The suction cups of a carton gripper sit on hollow aluminium bars that are under vacuum. Each end of a bar is shut by a stiff plastic cover, and the joint must be airtight.

- End face of the bar: 122 x 52 mm, sawn. Its wall is only 2.5 mm thick in places.
- Cover: flat, same outline, corner radius 3 mm.
- Four M4 screws pass through, at ±54 and ±16 mm from the face's centre.
- Vacuum inside: 0.75 bar below the air outside.
- Covers come off now and then to clean out dust.
- Four ends per gripper, so 800 a year.

A sawn face needs something soft to even it out, and the wall to seal on is as narrow as 2.5 mm. A frame that thin would be floppy and easily laid askew. So the gasket is a full sheet with only a small hole in its middle, not a window: it covers the hollow as well, and it can't miss the wall.

It is cut from 1 mm solid NBR to the cover's outline, 122 x 52 mm with 3 mm corners, so it can be lined up by eye. Fitted, it is squeezed to about 0.85 mm. Solid rubber is acceptable because the cover is stiff and the vacuum helps: over the bar's hollow, about 4090 mm2, 0.075 MPa pulls with about 307 N.

On a closed sheet, though, that pull would act on the rubber, and the cover lies on the wrong side to hold it back. If air crept in between the two past the screws, the rubber would be sucked into the bar and might slip off the narrow wall, and the cover would no longer be drawn on. So the sheet has a 5 mm hole in its middle: the vacuum reaches the cover and draws that on, and the rubber has the same pressure on both sides. Its squeezed rim seals on the cover as well as on the bar.

Four 4.5 mm holes pass the screws. The shape is the same either way up, so it can't be fitted wrongly.

The part in CadQuery (millimetres):

```python
"""Bar gasket."""

import cadquery as cq

BAR_W = 122
BAR_H = 52
BAR_PORTS = [(y * 54, z) for y in (-1, 1) for z in (10, BAR_H - 10)]  # screw ports at the ends
END_R = 3
BAR_GASKET_T = 1
BAR_GASKET_VENT = 5  # lets the vacuum through to the cover
CLEAR = {2.5: 2.9, 3: 3.4, 4: 4.5, 5: 5.5, 6: 6.6, 8: 9, 10: 11, 12: 13.5}

result = (
    cq.Workplane("XY")
    .box(BAR_W, BAR_H, BAR_GASKET_T, centered=(True, True, False))
    .edges("|Z")
    .fillet(END_R)
    .faces(">Z")
    .workplane(origin=(0, 0, BAR_GASKET_T))
    .pushPoints([(y, z - BAR_H / 2) for y, z in BAR_PORTS])
    .hole(CLEAR[4])
    .faces(">Z")
    .workplane(origin=(0, 0, BAR_GASKET_T))
    .hole(BAR_GASKET_VENT)
)
```
